An air slide needs something at each end of its carriage to absorb the stop: 0.076 J, with 79 N of thrust still pushing. At full stroke the carriage meets metal after 1.5 mm of give, which must not happen in normal use. Temperature is 15 to 35 °C.

It sits in a blind hole 4.8 mm in diameter and 6.4 mm deep. The inner 1.2 mm is in the steel table and the rest in an acetal cover, where only 0.5 mm of wall separates the hole from a ball channel. That wall must not be loaded.

At the mouth lies a steel striker disc, 4.7 mm in diameter and 0.5 mm thick with a 1.2 mm hole, its face 0.1 mm inside the cover. The disc takes the hit and must stay joined to the bumper. Yearly need: 4,000.

Absorbing the blow within 1.5 mm takes a stiff elastomer, so I use polyurethane of 64 Shore D. It is moulded straight onto the primed striker, and a 1.2 mm plug through the disc's hole keys the two together.

The length is what the hole leaves: 6.4 - 0.5 - 0.1 = 5.8 mm. The tip bears on the steel table, so the cover carries none of the force.

The diameter tapers from 4.1 to 4.0 mm, which lets it leave the mould and gives it room to bulge. It would fill the hole only after about 1.67 mm, but the bond and friction hold its ends, so it bulges most at the middle and touches the wall sooner: after about 1.2 mm, if the bulge is a parabola. At the 0.95 mm of give estimated below, the middle is about 4.6 mm across, so in normal use it doesn't press on the thin wall.

I estimate 0.95 mm of give. The energy is then 0.076 J + 79 N x 0.95 mm = 0.151 J, and the peak about 320 N. This is to be tested. At 60 °C the softer material would probably use up the whole 1.5 mm, and then it would press on the thin wall too.

The model, in build123d:

```python
"""Bumper. z = 0 is bonded to the striker and keyed through its hole; the tip bears on the steel table."""

from build123d import *

BUMPER_ROOT_D = 4.1
BUMPER_TIP_D = 4
BUMPER_L = 5.8
STRIKER_T = 0.5
STRIKER_HOLE_D = 1.2
UP = (Align.CENTER, Align.CENTER, Align.MIN)
DOWN = (Align.CENTER, Align.CENTER, Align.MAX)

with BuildPart() as bumper:
    Cone(BUMPER_ROOT_D / 2, BUMPER_TIP_D / 2, BUMPER_L, align=UP)
    Cylinder(STRIKER_HOLE_D / 2, STRIKER_T, align=DOWN)

result = bumper.part
```
